- Joins a gripper's slider to a top jaw that the setter moves by hand. Datum: gripper axis and body front face z = 0, jaws closed.
- Slider pad: 8.9 mm wide, radius 18.3 to 30.4, top at z = 4.7, corner radii 2.5 mm; M3 threads at radii 21.2 and 27.6.
- A fixed cover reaches z = 2 inside radius 16.5.
- Top jaw: 14 mm wide, with 60° grooves at 2.4 mm pitch, one centred at radius 3.9; underside at z = 13.36, groove bottoms at 15.2. An M5 screw at radius 14.7 clamps it and reaches down to z = 7.8.
- At its innermost setting the top jaw spans radius 1.8 to 20.7; at its outermost, 9 to 27.9.
- Identical jaws close at 120° on either side.
- Worst load: 1,140 N outward at z = 23.4. Coolant and chips. Yearly need 2,400.

The top jaw needs teeth under it at every setting, so the base jaw starts at radius 2.7. It runs out to 33.9, past the outer M3 screw, with 13 teeth. Its inner end narrows to 8 mm, which keeps the three jaws apart when closed.

The grip pushes outward. A notch in the underside ends in a shoulder at radius 18.3 that bears on the slider's pad, so the screws carry no shear. Tilting does pull on them: 1,140 × 19.9 × 9.2 / (9.2² + 2.8²) = 2.3 kN on the inner M3. That calls for grade 12.9.

Both M3 heads lie in one recess, 6 mm wide with its floor at z = 8.5, so they stay below the teeth. The M5 thread goes right through. The underside at z = 2.3 clears the cover by 0.3 mm.

Hardened 42CrMo4 resists wear on the teeth. It is milled to size from flat bar, underside first, then hardened and blackened; 0.1 mm of play in the notch takes up what the quench moves.

The model, in CadQuery:

```python
"""Base jaw."""

import math
import cadquery as cq

EDGE = 0.3  # lead-ins and broken edges
CLEARANCE = {2.5: 2.9, 3: 3.4, 5: 5.5}
NECK_W = 9
PAD_START = 18.3
PAD_TOP = 4.7
PAD_SCREWS = (21.2, 27.6)
PAD_M = 3  # grade 12.9
JAW_W = 14
TOOTH_PITCH = 2.4
TOOTH_ANGLE = 60
TOOTH_LAND = 0.25
TOOTH_FULL = TOOTH_PITCH / 2 / math.tan(math.radians(TOOTH_ANGLE / 2))
TOOTH_H = TOOTH_FULL * (1 - TOOTH_LAND / TOOTH_PITCH)
TEETH = 13
BASE_START = 2.7
BASE_END = BASE_START + TEETH * TOOTH_PITCH
BASE_NOSE_W = 8
BASE_BOTTOM = 2.3
BASE_TOP = 15
TOOTH_ROOT = BASE_TOP - TOOTH_H
NOTCH_CORNER = 2.2
PAD_SCREW_SEAT = 8.5
PAD_RECESS_W = 6  # takes both screws' heads, plain or knurled to ISO 4762
CLAMP_R = 14.7
CLAMP_M = 5


def base_jaw_outline():
    shoulder = BASE_START + TOOTH_PITCH
    return [(BASE_START, -BASE_NOSE_W / 2), (shoulder, -JAW_W / 2), (BASE_END, -JAW_W / 2), (BASE_END, JAW_W / 2), (shoulder, JAW_W / 2), (BASE_START, BASE_NOSE_W / 2)]


jaw = (
    cq.Workplane("XY", origin=(0, 0, BASE_BOTTOM))
    .polyline(base_jaw_outline())
    .close()
    .extrude(BASE_TOP - BASE_BOTTOM)
)

# The notch sits on the slider's pad, and its end takes the grip
notch = (
    cq.Workplane("XY", origin=(PAD_START, 0, BASE_BOTTOM))
    .box(BASE_END, NECK_W, PAD_TOP - BASE_BOTTOM, centered=(False, True, False))
    .edges("|Z and <X")
    .fillet(NOTCH_CORNER)
)
jaw = (
    jaw.cut(notch)
    .faces("<Z")
    .edges(
        cq.selectors.BoxSelector(
            (CLAMP_R, -NECK_W / 2 - EDGE, BASE_BOTTOM - EDGE),
            (BASE_END + EDGE, NECK_W / 2 + EDGE, BASE_BOTTOM + EDGE),
        )
    )
    .chamfer(EDGE)
)

recess = (
    cq.Workplane("XY", origin=(sum(PAD_SCREWS) / 2, 0, PAD_SCREW_SEAT))
    .slot2D(PAD_SCREWS[1] - PAD_SCREWS[0] + PAD_RECESS_W, PAD_RECESS_W)
    .extrude(BASE_TOP - PAD_SCREW_SEAT)
)
jaw = (
    jaw.cut(recess)
    .copyWorkplane(cq.Workplane("XY", origin=(0, 0, BASE_TOP)))
    .pushPoints([(x, 0) for x in PAD_SCREWS])
    .hole(CLEARANCE[PAD_M])
    .copyWorkplane(cq.Workplane("XY", origin=(0, 0, BASE_TOP)))
    .pushPoints([(CLAMP_R, 0)])
    .hole(CLAMP_M)
)

# Serrations
zigzag = [(BASE_START - TOOTH_PITCH / 2, TOOTH_ROOT + TOOTH_FULL)]
for k in range(TEETH + 1):
    x = BASE_START + k * TOOTH_PITCH
    zigzag += [(x, TOOTH_ROOT), (x + TOOTH_PITCH / 2, TOOTH_ROOT + TOOTH_FULL)]
serrations = (
    cq.Workplane("XZ")
    .polyline(zigzag)
    .lineTo(zigzag[-1][0], BASE_TOP + TOOTH_FULL)
    .lineTo(zigzag[0][0], BASE_TOP + TOOTH_FULL)
    .close()
    .extrude(JAW_W, both=True)
)

result = jaw.cut(serrations)
```
